- Job: the moving rear part of a survey drone's fin, turning 25° each way.
- Datum: the hinge line; x forward, y up from the opening's lower end.
- Opening in the fin: 246 mm long, with a round cove of 5 mm radius about the hinge. The fin's trailing edge lies at x = −38.
- Hinge: one 2 mm carbon rod, pushed in from the top along the full length and held in the fin above and below.
- A horn is bonded to the left flat at y = 35, on a foot of 22 × 9 mm that starts 2 mm behind the hinge.
- Worst load: a stalled servo, 0.75 N m about the hinge.
- Keep play at the hinge small and the mass low.
- In the airframe's colour, outdoors, 100 a year.

The rudder is a hollow wedge printed in nylon powder: a 4.5 mm nose round the hinge, then two flats that close at 6° each to a trailing edge about 1 mm thick. That leaves 0.5 mm to the cove, and the length of 245 mm leaves 0.5 mm at each end.

Walls behind the hinge are about 1 mm. The closed section encloses about 150 mm², so a stalled servo gives 750 / (2 × 150 × 1) = 2.5 MPa of shear.

A 2 mm bore can't be reamed true over 245 mm. The rudder therefore bears on its rod only in a 6 mm knuckle at each end, reamed to 2.03 mm in a jig. Between them it is hollow round the rod, and a 5 mm funnel leads the rod's end into the far knuckle.

The main cavity is open at both ends, so powder falls out. The lower rear corner is cut off at a slant.

The part in CadQuery (millimetres):

```python
"""Rudder, built about the hinge line: x forward, y up from the middle of its length, which lies 123 mm above the opening's lower end."""

import math
import cadquery as cq

SIDES = 1, -1
REAMED = 0.03  # over its pin, in a hole that is reamed in a jig
END_GAP = 0.5
FLAP_X, FLAP_R, FLAP_WEDGE, FLAP_ROD = 38, 4.5, 6, 2
FLAP_HOLLOW, KNUCKLE, FUNNEL = 3.2, 6, 5  # a surface bears on its rod only at each end, where a funnel leads the rod in
RUDDER_FROM = 10
RUDDER_TO = 256
RUDDER_HEEL = 40


def wedge(radius, angle, flat):
    """A control surface's section in the XZ plane: a round nose about the hinge, and two flats that run back from it."""
    c, s = math.cos(math.radians(angle)), math.sin(math.radians(angle))
    nose, tail = (-radius * s, radius * c), (-radius * s - flat * c, radius * c - flat * s)
    return (
        cq.Workplane("XZ")
        .moveTo(*nose)
        .threePointArc((radius, 0), (nose[0], -nose[1]))
        .lineTo(tail[0], -tail[1])
        .lineTo(*tail)
        .close()
    )


RUDDER_LENGTH = RUDDER_TO - RUDDER_FROM - 2 * END_GAP
length = RUDDER_LENGTH
heel = RUDDER_HEEL

between = length / 2 - KNUCKLE - FUNNEL
surface = wedge(FLAP_R, FLAP_WEDGE, FLAP_X - 0.5).extrude(length / 2, both=True)
surface = surface.cut(
    cq.Workplane("XZ")
    .polyline([(-3.5, -3.15), (-3.5, 3.15), (-28, 0.6), (-28, -0.6)])
    .close()
    .extrude(length, both=True)
)
surface = surface.cut(
    cq.Workplane("XZ")
    .center(-FLAP_HOLLOW / 2, 0)
    .slot2D(3 * FLAP_HOLLOW - 0.4, 2 * FLAP_HOLLOW - 0.4)
    .extrude(between, both=True)
)
for end in SIDES:
    funnel = cq.Solid.makeCone(
        FLAP_HOLLOW - 0.3, FLAP_ROD / 2, FUNNEL, cq.Vector(0, end * between, 0), cq.Vector(0, end, 0)
    )
    surface = surface.cut(cq.Workplane(obj=funnel))
surface = surface.cut(cq.Workplane("XZ").circle((FLAP_ROD + REAMED) / 2).extrude(length, both=True))
surface = surface.cut(
    cq.Workplane("XY")
    .polyline([(-FLAP_X - 1, -length / 2), (-FLAP_R - 1, -length / 2), (-FLAP_X - 1, heel - length / 2)])
    .close()
    .extrude(2 * FLAP_R, both=True)
)

result = surface
```
